In a robot arm's shoulder and elbow, a moving link hangs in a fork: a gear unit carries it on one side, and this piece carries it on the other. The arm's leads pass through its middle.

Measured inward from the fork's outer seat:
- the fork has a 48 H7 bore, 6 mm deep, and four M3 threads on 55 mm;
- the link's hub begins at 8 mm, with a 6005 ball bearing (25 × 47 × 12) flush in its face, the outer ring free to slide;
- a plastic sleeve of 19 mm outside diameter lines the way of the leads and goes in from the inner end.

Outside the seat, 14 mm are free under a cover, and the leads turn off sideways there. When the arm runs into its stop, the bearing sees up to 4 kN. Two per arm, 400 a year.

Bearing seat, pilot and flange face must share one axis, or the link binds between this piece and the gear. I turn all three in one chucking, from 7075-T6 bar.

The sleeve fixes the bore at 19 mm and the bearing fixes the outside at 25, which leaves a 3 mm wall. Under 4 kN at the bearing's middle, 6 mm from the shoulder, the stress is 24 N m / 1020 mm³ ≈ 24 MPa, far below what the alloy bears.

The bearing's seat is 0.01 mm oversize, so the inner ring is pressed on and only the outer one slides. Behind it a 30 mm collar locates the inner ring and stays clear of the outer one. The pilot is 48 mm less 0.02, so it pushes in by hand. The flange is 62 × 4.5 mm with four screws. On the outside the bore flares from 19 to 36 mm, where the leads turn away.

CAD program (build123d, mm):

```python
"""Journal."""

from collections import namedtuple
from math import acos, atan2, cos, degrees, hypot, radians, sin, tan
from build123d import *

LEAD_IN = 0.5
FIT, TIGHT = 0.02, 0.01  # a pilot's clearance, off the shaft; a bearing's journal over its bore (k5)
PITCH = {2.5: 0.45, 3: 0.5, 4: 0.7, 5: 0.8, 8: 1.25, 10: 1.5}
CLEAR = {2.5: 2.9, 3: 3.4, 4: 4.5, 5: 5.5, 8: 8.5}
FORK_Y, HUB_Y = 50, 48  # inside of cheeks and prongs, the hub between them
SEAT_Y = 56
JOURNAL_D, JOURNAL_H, JOURNAL_PCD, JOURNAL_PILOT, JOURNAL_BORE = 62, 4.5, 55, 48, 19
Bearing = namedtuple("Bearing", "name bore outside width ring washer_bore")
ARM_BEARING = Bearing("6005", 25, 47, 12, 32, 40.5)


def polar(r, angle, centre=(0, 0)):
    return (centre[0] + r * cos(radians(angle)), centre[1] + r * sin(radians(angle)))


def circle_of(pcd, count, start=0, centre=(0, 0)):
    return [polar(pcd / 2, start + k * 360 / count, centre) for k in range(count)]


def tangents(circles, inset=0):
    """For each circle of a counter-clockwise chain: where the outline meets it, its middle, where it leaves, and the radius."""
    circles = [(x, y, r - inset) for x, y, r in circles]
    normals = [degrees(atan2(b[1] - a[1], b[0] - a[0]) - acos((a[2] - b[2]) / hypot(b[0] - a[0], b[1] - a[1]))) for a, b in zip(circles, circles[1:] + circles[:1])]
    arcs = []
    for (x, y, r), start, end in zip(circles, normals[-1:] + normals[:-1], normals):
        sweep = (end - start) % 360 if r >= 0 else -((start - end) % 360)
        arcs.append((polar(r, start, (x, y)), polar(r, start + sweep / 2, (x, y)), polar(r, end, (x, y)), r))
    return arcs


def wrap(circles, inset=0, on=Plane.XY):
    """The face inside a chain of circles joined by tangents, drawn in by inset."""
    if len(circles) == 1:
        return on * Face(Wire.make_circle(circles[0][2] - inset, Plane((*circles[0][:2], 0))))
    arcs, edges = tangents(circles, inset), []
    for (start, middle, end, r), following in zip(arcs, arcs[1:] + arcs[:1]):
        if abs(r) > 1e-6:
            edges.append(Edge.make_three_point_arc(start, middle, end))
        edges.append(Edge.make_line(end, following[0]))
    return on * Face(Wire(edges))


def lathe(profile):
    """A solid of revolution about z from (diameter, z) points."""
    with BuildPart() as part:
        with BuildSketch(Plane.XZ):
            Polygon(*[(d / 2, z) for d, z in profile], align=None)
        revolve(axis=Axis.Z)
    return part.part


def level(z):
    return Plane.XY.offset(z)


def disc(d, at=(0, 0)):
    return [(*at, d / 2)]


Cut = namedtuple("Cut", "kind name on where d depth")
POINT, HSS_POINT = 0.5 / tan(radians(70)), 0.5 / tan(radians(59))  # height of a carbide and of a twist drill's point, for each mm of diameter


def drilled(name, on, points, d, depth):
    return Cut("drill", name, on, points, d, depth)


def pilot_hole(cut):
    """Diameter and full depth of the drill that a hole starts with."""
    if cut.kind == "tap":
        return round(cut.d - PITCH[cut.d], 2 if cut.d < 3 else 1), cut.depth + 1.5 * PITCH[cut.d] + 0.2
    return (round(cut.d - 0.2, 1), cut.depth + 0.6) if cut.kind == "ream" else (cut.d, cut.depth)


def machine(cuts):
    """Takes the features off the part that is being built."""
    for cut in cuts:
        if cut.kind in ("face", "pocket"):
            extrude(wrap(cut.where, on=cut.on), cut.depth, dir=cut.on.z_dir, mode=Mode.SUBTRACT)
            continue
        if cut.kind == "boss":  # a floor round a spigot of diameter d
            extrude(wrap(cut.where, on=cut.on) - wrap(disc(cut.d), on=cut.on), cut.depth, dir=cut.on.z_dir, mode=Mode.SUBTRACT)
            continue
        d, depth = pilot_hole(cut)
        if cut.kind == "bore":
            profile = [(cut.d + 2 * LEAD_IN, 0.6), (cut.d + 2 * LEAD_IN, 0), (cut.d, -LEAD_IN), (cut.d, -cut.depth), (0, -cut.depth)]
        elif cut.kind in ("seat", "sink"):
            profile = [(cut.d, 0.6), (cut.d, -cut.depth), (0, -cut.depth)]
        else:
            profile = [(cut.d, 0.6), (cut.d, -cut.depth)] + [(d, -cut.depth), (d, -depth)] * (d < cut.d) + [(0, -depth - d * (HSS_POINT if cut.kind in ("dimple", "gauge") else POINT))]
        hole = lathe([(0, 0.6), *profile])
        with Locations([cut.on.location * Pos(*p) for p in cut.where]):
            add(hole, mode=Mode.SUBTRACT)


def chamfered(d, z, way, outside=True):
    """The two points of a lead-in at the end z of diameter d; way is +1 at the upper end."""
    points = [(d, z - way * LEAD_IN), (d + (-2 if outside else 2) * LEAD_IN, z)]
    return points[::way]


Turned = namedtuple("Turned", "outside inside cuts")


def journal_shape():
    """Origin on its seat, z outward."""
    b, shoulder = ARM_BEARING, HUB_Y - SEAT_Y
    outside = [*chamfered(b.bore + TIGHT, shoulder - b.width, -1), (b.bore + TIGHT, shoulder), (b.ring - 2, shoulder), (b.ring - 2, FORK_Y - SEAT_Y),
               *chamfered(JOURNAL_PILOT - FIT, FORK_Y - SEAT_Y, -1), (JOURNAL_PILOT - FIT, 0), (JOURNAL_D, 0), *chamfered(JOURNAL_D, JOURNAL_H, 1)]
    inside = [*chamfered(JOURNAL_BORE, shoulder - b.width, -1, False), (JOURNAL_BORE, -4), (JOURNAL_BORE + 5, 1), (JOURNAL_BORE + 17, JOURNAL_H)]
    return Turned(outside, inside, [drilled("flange screws", level(JOURNAL_H), circle_of(JOURNAL_PCD, 4), CLEAR[3], JOURNAL_H + 0.5)])


shape = journal_shape()

with BuildPart() as part:
    add(lathe(shape.outside + shape.inside[::-1]))
    machine(shape.cuts)

result = part.part
```
